Each wheel drive of our rover passes level through a plastic box wall that leans 6 degrees. On either side of the wall, an upright face and a leaning one have to be packed out so that foam seals are squeezed evenly. One shape should serve both sides, turned over.

Measure from the drive's axis. There the two faces inside the wall are 3.4 mm apart, and the packing lies bare between them. Outside they are 11.9 mm apart: squeezed foam takes 4.25 mm on each side of the packing, which leaves it the same 3.4 mm. A 26 mm cup passes through the middle. Four metal sleeves, 5.5 mm across, pass at radius 18, at 45 degrees to the upright. The foam rings that bear on it are 44 mm across, with a 10 mm round ear at each sleeve.

The sleeves carry the screws' pull, so the piece feels only foam pressure. Its thickness must hold within 0.25 mm. It gets damp and muddy. On the inside it is lowered into the gap from above. 800 a year.

Only foam presses on this packing, so strength does not matter and shape does. PA12 printed from powder gives the taper directly and holds the 0.25 mm.

One face is flat and the other slopes at 6 degrees, with 3.4 mm at the axis. Over the 43 mm body the thickness runs from about 1.1 to 5.7 mm. The thin edge goes in first when the inner one is lowered. Turned over, the same piece fits the outside, where the gap tapers the other way.

The outline follows the foam: a circle with a 10 mm ear round each sleeve, blended at 3 mm, so the seal is backed where it closes on the sleeves. The middle hole is 27 mm, 0.5 clear all round the cup, and the four sleeve holes are 6 mm.

A small round notch in the rim marks the thick side, since a wedge fitted the wrong way round would double the slope.

The part in build123d (millimetres):

```python
"""Wall wedge. One on each side of the leaning wall takes up its draft; the inner one drops in thin edge first."""

import math
from build123d import *

DRAFT = 6
SLOPE = math.tan(math.radians(DRAFT))
HOUSING_CIRCLE = 36
HOUSING_SLEEVE_HOLE = 6
WEDGE_D, WEDGE_T, WEDGE_BORE = 43, 3.4, 27
SEAL_EAR_D, SEAL_EAR_BLEND = 10, 3  # wedges and gaskets reach round each sleeve


def rod(d, z0, z1, mode=Mode.ADD):
    with Locations((0, 0, (z0 + z1) / 2)):
        Cylinder(d / 2, abs(z1 - z0), mode=mode)


def bore(d, z0, z1):
    rod(d, z0, z1, Mode.SUBTRACT)


def polar(radius, angle):
    return radius * math.cos(math.radians(angle)), radius * math.sin(math.radians(angle))


HOUSING_HOLES = [polar(HOUSING_CIRCLE / 2, 45 + 90 * k) for k in range(4)]


def seal_outline(d):
    """A circle with an ear round each housing sleeve."""
    with BuildSketch() as shape:
        Circle(d / 2)
        with Locations(*HOUSING_HOLES):
            Circle(SEAL_EAR_D / 2)
        fillet(shape.vertices().filter_by(lambda v: abs(math.hypot(v.X, v.Y) - d / 2) < 0.01 and abs(v.Y) > 1), SEAL_EAR_BLEND)
    return shape.sketch


with BuildPart() as wedge:
    extrude(seal_outline(WEDGE_D), amount=2 * WEDGE_T)
    split(bisect_by=Plane((0, 0, WEDGE_T), z_dir=(0, -SLOPE, 1)), keep=Keep.BOTTOM)
    bore(WEDGE_BORE, 0, 2 * WEDGE_T)
    with Locations(*HOUSING_HOLES):
        bore(HOUSING_SLEEVE_HOLE, 0, 2 * WEDGE_T)
    with Locations((0, WEDGE_D / 2)):  # marks the thick side
        bore(3, 0, 2 * WEDGE_T)

result = wedge.part
```
